Please design the long bar of a tilting frame that carries a flying camera column; we need 24 a year, two per frame. Measure from the pivot, at mid-length and mid-height, and from the outer face. A 15 × 32 × 9 bearing presses in from the outer face. On one of the two, a gear sector bolts to that face with M5 screws 29 either side and 6 below the pivot, and 5 mm dowels 29 either side and 7 above. The cross bars stand 360 apart. Each meets your end with an M6 bolt 6 above and a 5 mm dowel 8 below centre, both 10 behind the outer face.

The column puts up to 280 N on the pivot, and the sector up to 42 N·m. During rigging, sleeved ropes may lie across the top edges, from 38 out to the ends. It works outdoors.

The loads are small, so weight and the ropes shape this bar. I mill it from 7075, whose threads stand repeated bolting, as 20 × 30 mm with a Ø44 boss round the bearing. It is anodised against the weather, and its fits are held after that.

Two pockets, 22 high and 16 deep, are cut from the inner face and leave a 4 mm web outside. At a pocket's start, 38 mm from the pivot, the pivot's load gives 140 × 142 = 19.9 N·m and the sector 117 × 142 = 16.6. Together that is about 20 MPa. The last 24 mm at each end stay solid for the bolt and dowel.

The seat is 0.02 under the bearing's 32 mm, with a Ø28 hole behind it as a shoulder. A rope can bear on either top edge, so the outer one is rounded to R6 and the inner to R3, from beside the boss to the ends. The R6 still leaves 3 mm over the pocket's corner.

The model, in CadQuery:

```python
"""Side bar: x runs along it and y up, both from the pivot; z = 0 is the inner face and z = 20 the outer one."""

import cadquery as cq

PITCH = {2.5: 0.45, 3: 0.5, 4: 0.7, 5: 0.8, 6: 1, 8: 1.25, 10: 1.5, 12: 1.5, 16: 1}
LEAD = 0.5
PRESS = 0.02
SECTOR_SCREWS = [(-29, -6), (29, -6)]
SECTOR_DOWELS = [(-29, 7), (29, 7)]
FRAME_L = 400
BAR_T = 20
BAR_H = 30
BAR_BOSS_D = 44
BAR_POCKET, BAR_WEB, BAR_SOLID = 22, 4, 38  # pocket's width, its floor, solid length beside the pivot
BAR_EDGE, BAR_EDGE_FROM, EDGE_PILOT = 6, 38, 4  # the side bars' rounded edge under the ropes, and its cutter's pilot
BAR_BACK_EDGE = 3  # the side bars' inner edge under the ropes
CORNER_BOLT, CORNER_DOWEL, DOWEL_D, DOWEL_L = 6, -8, 5, 16
DOWEL_TIGHT, DOWEL_FREE = DOWEL_D - PRESS, DOWEL_D + PRESS
CARDAN_BEARING, BEARING_SHOULDER = (15, 32, 9, 20.4), 28  # 6002: bore, outside, width, inner ring
CARDAN_SEAT = CARDAN_BEARING[1] - PRESS
SIDE_L = FRAME_L - 2 * BAR_T
CENTRE = [(0, 0)]


def drill(body, plane, points, diameter, depth):
    return body.copyWorkplane(cq.Workplane(plane)).pushPoints(points).hole(diameter, depth)


def tap(body, plane, points, size, depth):
    """A blind thread over its core hole."""
    body = drill(body, plane, points, size, depth)
    return drill(body, plane, points, round(size - PITCH[size], 1), depth + 3 * PITCH[size])


def seat(body, plane, diameter, depth):
    """A fitted bore with its lead-in."""
    lead_in = cq.Solid.makeCone(
        diameter / 2, diameter / 2 + LEAD, LEAD, plane.origin - plane.zDir * LEAD, plane.zDir
    )
    return drill(body, plane, CENTRE, diameter, depth).cut(cq.Workplane(obj=lead_in))


def frame_bar(length, solid_end):
    """A bar with a bearing seat in its outer face and a pocket to each side of it."""
    reach = length / 2 - solid_end
    outer = cq.Plane(origin=(0, 0, BAR_T), xDir=(1, 0, 0), normal=(0, 0, 1))
    bar = (
        cq.Workplane("XY")
        .rect(length, BAR_H)
        .extrude(BAR_T)
        .union(cq.Workplane("XY").circle(BAR_BOSS_D / 2).extrude(BAR_T))
        .edges("|Z")
        .filter(lambda e: abs(e.Center().x) < BAR_BOSS_D / 2)
        .fillet(10)
    )
    pockets = (
        cq.Workplane("XY")
        .rarray(BAR_SOLID + reach, 1, 2, 1)
        .rect(reach - BAR_SOLID, BAR_POCKET)
        .extrude(BAR_T - BAR_WEB)
        .edges("|Z")
        .fillet(7)
    )
    back_edge = rounded_edge(BAR_BACK_EDGE).rotate((0, 0, 0), (0, 1, 0), 180).translate((0, 0, BAR_T))
    bar = bar.cut(pockets).cut(back_edge)
    bar = drill(bar, outer, CENTRE, BEARING_SHOULDER, BAR_T)
    bar = seat(bar, outer, CARDAN_SEAT, CARDAN_BEARING[2])
    bar = tap(bar, outer, SECTOR_SCREWS, 5, 11)
    return drill(bar, outer, SECTOR_DOWELS, DOWEL_TIGHT, BAR_T)


def rounded_edge(radius):
    """What a rounding cutter takes off a bar's upper edge, from beside the boss to each end."""
    top, axis = BAR_H / 2, (BAR_H + EDGE_PILOT) / 2
    width = radius + EDGE_PILOT / 2
    cutter = (
        cq.Sketch()
        .push([(axis - width / 2, BAR_T - radius / 2)])
        .rect(width, radius)
        .reset()
        .push([(top - radius, BAR_T - radius)])
        .circle(radius + 0.01, mode="s")
        .reset()
    )
    start = cq.Workplane("YZ", origin=(BAR_EDGE_FROM, 0, 0))
    run = start.placeSketch(cutter).extrude(SIDE_L / 2)
    runout = start.placeSketch(cutter).revolve(90, (axis, 0, 0), (axis, -1, 0), combine=False)
    return run.union(runout).mirror("YZ", union=True)


def make_side_bar():
    bar = frame_bar(SIDE_L, 24).cut(rounded_edge(BAR_EDGE))
    for s in (-1, 1):
        end = cq.Plane(origin=(s * SIDE_L / 2, 0, BAR_T / 2), xDir=(0, 1, 0), normal=(s, 0, 0))
        bar = tap(bar, end, [(CORNER_BOLT, 0)], 6, 14)
        bar = drill(bar, end, [(CORNER_DOWEL, 0)], DOWEL_FREE, DOWEL_L / 2 + 2)
    return bar


result = make_side_bar()
```
